- Joins a robot's overhanging boom to the saddle that carries it.
- Datum: top face of the saddle plate, and the outer face of the boom's web; y positive outward.
- Boom end: an open steel channel, y -100 to 0, z -40 to +200, 6 mm thick.
- Saddle: a 20 mm steel plate below z 0, y -215 to +35. A 10 mm gusset stands on it at y -88 to -78, 200 mm high.
- Moment from boom, arms and loads: about 880 Nm, pulling the top away from the saddle.
- Eight cables and hoses pass through in a bundle, y -53 to -19, z +14 to +64.
- All joints are permanent.
- 150 machines a year, one in each.

An open channel can't be welded straight to the edge of a flat plate and pass on 880 Nm. A plate across its end closes the section and gives saddle and gusset a broad face to meet.

I cut it from 20 mm S235 by laser, 155 mm wide and 260 mm high. It stands 10 mm past the channel above and below and 20 mm past its open side, which gives room for fillet welds. On the outer side it reaches y +35, level with the saddle's edge. Between saddle and gusset top, the moment becomes a pair of forces of about 880 / 0.2 = 4.4 kN, which is light for these welds.

The cable window is 60 x 62 mm with 12 mm corners. It leaves at least 6 mm round the bundle and 6 mm of plate beside the gusset, and lies inside the channel's outline, so its edge doesn't cut any weld.

CAD program (FreeCAD, mm):

```python
"""Boom root, drawn in the machine's coordinates: the brief's datum lies at y 1180, z 2450. The boom meets the face at x 10, saddle and gusset that at x 30."""

import FreeCAD as App
import Part
from FreeCAD import Vector

SADDLE_Y1 = 1215
BOOM_X1 = 10
BOOM_Y0 = 1080
BOOM_Z0 = 2410
BOOM_Z1 = 2650


def prism(y0, y1, z0, z1, r, start, end):
    """A block along x from start to end, its four long edges rounded by r."""
    box = Part.makeBox(end - start, y1 - y0, z1 - z0, Vector(start, y0, z0))
    return box.makeFillet(r, [e for e in box.Edges if e.BoundBox.XLength > 1])


part = prism(BOOM_Y0 - 20, SADDLE_Y1, BOOM_Z0 - 10, BOOM_Z1 + 10, 8, BOOM_X1, 30)
part = part.cut(prism(BOOM_Y0 + 28, BOOM_Y0 + 88, 2458, 2520, 12, BOOM_X1, 30))  # cables

result = part
Part.show(result)
```
